- A hand-operated linkage turns the contact shaft of a transfer switch through this part, 30° in all.
- Datum: shaft axis; z from the inside of the case wall, inward.
- Shaft: 4 mm square steel, starting at z 0.2. No lost motion is allowed between it and this part.
- Case bearing: 8.15 mm bore, from z 0 to 1.6, 10.8 mm outside.
- Link: lies from z 0.2 to 1.7, with a 3.15 mm hole 11 mm from the axis. It pulls or pushes with up to 50 N if the contacts jam.
- Behind: a contact carrier that can shift slightly on the shaft, its back at z 3.65.
- The shaft passes live poles, so the drive must not conduct to the handle.
- Quantity: 100,000 a year.

The linkage must insulate and the space is thin, so the arm is moulded in glass-filled PBT.

- The plate lies between link and carrier, from z 1.8 to 3.45. That leaves 0.1 mm to the link and 0.2 mm to the carrier.
- An 8 mm hub runs in the case bearing and ends 0.2 mm from the wall.
- The square hole has eight small ribs that stand 0.1 mm into the shaft's faces. They crush as the arm is pressed on and take up the tolerance, so there is no play.
- A 3 mm post carries the link. The load acts 0.85 mm from its root: 50 x 0.85 / 2.65 = 16 MPa, which is low for this plastic.
- The plate tapers from a 10.8 mm disc at the shaft to 5.8 mm at the end, as the bending falls toward the post.
- Hub and post point the same way from the parting face, so the tool needs no slides.

CAD program (CadQuery, mm):

```python
"""Arm. The link turns the shaft by it, so that both poles break together.

Here z 0 is the middle of the case, and the inside of the case wall, the brief's z 0, lies at z -24.3. Both run inward from the wall.
"""

import math

import cadquery as cq

DRAFT = 0.5
WALL = 1.7
HALF = 26  # half the width of the case
LINE = -17.6
INSIDE = HALF - WALL
SHAFT = 4
HUB = 8
COLLAR = 10.8
PLATE = 1.8
POST = 3
BLADE_T = 2.5
LINK_R = 11
LINK_LEVEL = -22.6


def level(z):
    """A workplane at a level."""
    return cq.Workplane("XY", origin=(0, 0, z))


def peg(x, y, d, start, end):
    """A round post with a lead-in, which points down."""
    post = level(start).center(x, y).circle(d / 2).extrude(end - start, taper=DRAFT)
    return post.faces("<Z").edges().chamfer(0.3)


def square_hole(start, end):
    """For the shaft: with eight crush ribs that stand 0.2 tight."""
    wide = SHAFT + 0.1 + 2 * abs(end - start) * math.tan(math.radians(DRAFT))
    hole = level(end).rect(wide, wide).extrude(start - end, taper=DRAFT)
    u = SHAFT / 2 + 0.4
    points = [p for s in (-u, u) for v in (-1, 1) for p in ((s, v), (v, s))]
    ribs = level(start).pushPoints(points).circle(0.5).extrude(end - start, taper=DRAFT)
    return hole.cut(ribs)


face, back = LINK_LEVEL + 0.1, LINE - BLADE_T / 2 - PLATE - 0.2

plate = (
    cq.Sketch()
    .polygon([(4.5, 0), (2.9, LINK_R + 3), (-2.9, LINK_R + 3), (-4.5, 0), (4.5, 0)])
    .vertices(">Y")
    .fillet(2.5)
    .reset()
)
arm = (
    level(face)
    .circle(COLLAR / 2)
    .extrude(back - face, taper=DRAFT)
    .union(level(face).placeSketch(plate).extrude(back - face, taper=DRAFT))
    .union(peg(0, 0, HUB, face, 0.2 - INSIDE))
    .union(peg(0, LINK_R, POST, face, 0.1 - INSIDE))
)
for end in (back, 0.2 - INSIDE):
    arm = arm.cut(square_hole(face, end))

result = arm
```
